A ball lying against the side wall of a foosball table is almost out of the figures' reach, and this piece rolls it back into play. Measured across from the field's centre line, the wall stands at 340 mm and the outer boots reach 311 mm; they clear the flat field by 4.5 mm and must keep 3.5 mm over this piece. It is glued to the field's core, whose edge lies 339.5 mm out, and the field's facing beside it is 1 mm thick. At both ends it meets corner slopes that begin 369.5 mm from mid-length and climb 14 mm in 230 mm away from the middle. The ball is 35 mm across and the room is dry. Each table has two, so 300 are made a year.

A ball touching the wall has its centre 322.5 mm out, and the boots end at 311. The strip therefore has to bring it in by more than a centimetre. I make it 35 mm wide, so its toe lies 304.5 mm out, under the boots' last 6.5 mm.

It rises 3.5 mm to the wall, a fall of 5.7 degrees. Under the edge of a boot the rise is only 0.65 mm, and about 4 mm of clearance remains. The toe is 1 mm thick, level with the facing.

Its ends are mitred to run 57.5 mm up the corner slopes, because there the slope too has risen 3.5 mm, and the surfaces meet in a valley without a step. So it is 738 mm long at the toe and 853 at the wall, with 0.4 mm of play at each end. One constant section in ABS needs only a saw.

The part in CadQuery (millimetres):

```python
"""Side strip. Its toe lies along y = 0, 304.5 mm out from the field's centre line, with the wall toward +y; its underside is z = 0."""

import cadquery as cq

WIDTH = 740
WALL = 30
INSIDE = WIDTH - 2 * WALL
END_PLAY = 0.8
FIELD_L = 1200
LAMINATE = 1
FIELD_BLANK = (FIELD_L - 1, INSIDE - 1)  # it lifts out between the walls
RAMP = 230
RAMP_RISE = 14
STRIP_W, STRIP_RISE = 35, 3.5  # its toe lies under the outer figures' boots
STRIP_RUN = RAMP * STRIP_RISE / RAMP_RISE  # how far a strip runs up the ramp, to the valley between them
TOE_X = FIELD_BLANK[0] / 2 - RAMP
STRIP_SECTION = [(0, 0), (STRIP_W, 0), (STRIP_W, LAMINATE + STRIP_RISE), (0, LAMINATE)]
STRIP_HALF = TOE_X - END_PLAY / 2

outline = (
    cq.Workplane("XY")
    .polyline([
        (-STRIP_HALF, 0),
        (STRIP_HALF, 0),
        (STRIP_HALF + STRIP_RUN, STRIP_W),
        (-STRIP_HALF - STRIP_RUN, STRIP_W),
    ])
    .close()
    .extrude(STRIP_W, both=True)
)

strip = (
    cq.Workplane("YZ")
    .polyline(STRIP_SECTION)
    .close()
    .extrude(FIELD_L / 2, both=True)
    .intersect(outline)
)

result = strip
```
